Where the lead leaves a small servo's plastic case, something has to seal the gap loosely, save the wires from the edge and hold them against a 30 N pull.

The lead is three wires of 1.45 mm, side by side. The case wall is 1.95 mm thick. Its notch is 6.05 mm wide, and 2.5 mm high once the cover has been screwed on; the cover closes it from below over nearly the wall's full thickness. Taking the wall's outer face as zero, there is 3 mm free outside and 2 mm inside the wall's inner face, and 10 mm in width on both sides.

The piece is threaded on before the wires are soldered, then dropped into the open notch. Dry use, up to 50 °C; 20,000 a year.

The closing cover can do the clamping if the piece is soft and a little too big. So it is moulded in EPDM rubber, with a neck 6 mm wide and 3 mm high for a gap of 2.5: the cover squeezes it by 0.5 mm.

The slot for the wires is 4.2 × 1.3 mm, smaller than the three wires side by side, which measure 4.35 × 1.45. The rubber therefore grips them even before the cover closes. I estimate a hold of about 40 N, to be tested.

The neck is 2.05 mm long, 0.1 more than the wall. A flange at each end, 0.9 mm thick and 0.8 mm proud all round, keeps it from being pulled through. Outside, a boot tapers to 2.5 mm from the wall, so the wires bend over rubber and not over the notch's edge. The slot runs straight through and is formed by a side core.

The part in build123d (millimetres):

```python
"""Lead grommet. Squeezed between the middle case's notch and the cover's saddle, its neck clamps the lead against a pull of about 40 N.

x = 0 is the outside of the wall"""

from build123d import *

MIDDLE_WALL = 1.95
GROMMET_NECK = (6, 3)
GROMMET_FLANGE = 0.9
GROMMET_RIM = 0.8
GROMMET_BOOT = 2.5
GROMMET_SLOT = (4.2, 1.3)  # smaller than the three wires

width, height = GROMMET_NECK
flange = (width + 2 * GROMMET_RIM, height + 2 * GROMMET_RIM, 0.8)
wall = MIDDLE_WALL + 0.1
with BuildPart() as grommet:
    with BuildSketch(Plane.YZ):
        RectangleRounded(width, height, 0.3)
    extrude(amount=wall)
    with BuildSketch(Plane.YZ.offset(-GROMMET_FLANGE), Plane.YZ.offset(wall)):
        RectangleRounded(*flange)
    extrude(amount=GROMMET_FLANGE)
    with BuildSketch(Plane.YZ.offset(-GROMMET_FLANGE)):
        RectangleRounded(width + 0.6, height + 0.6, 1.2)
    with BuildSketch(Plane.YZ.offset(-GROMMET_BOOT)):
        RectangleRounded(width, height, 1.2)
    loft(ruled=True)
    with BuildSketch(Plane.YZ):
        SlotOverall(*GROMMET_SLOT)
    extrude(amount=2 * GROMMET_BOOT, both=True, mode=Mode.SUBTRACT)

result = grommet.part
```
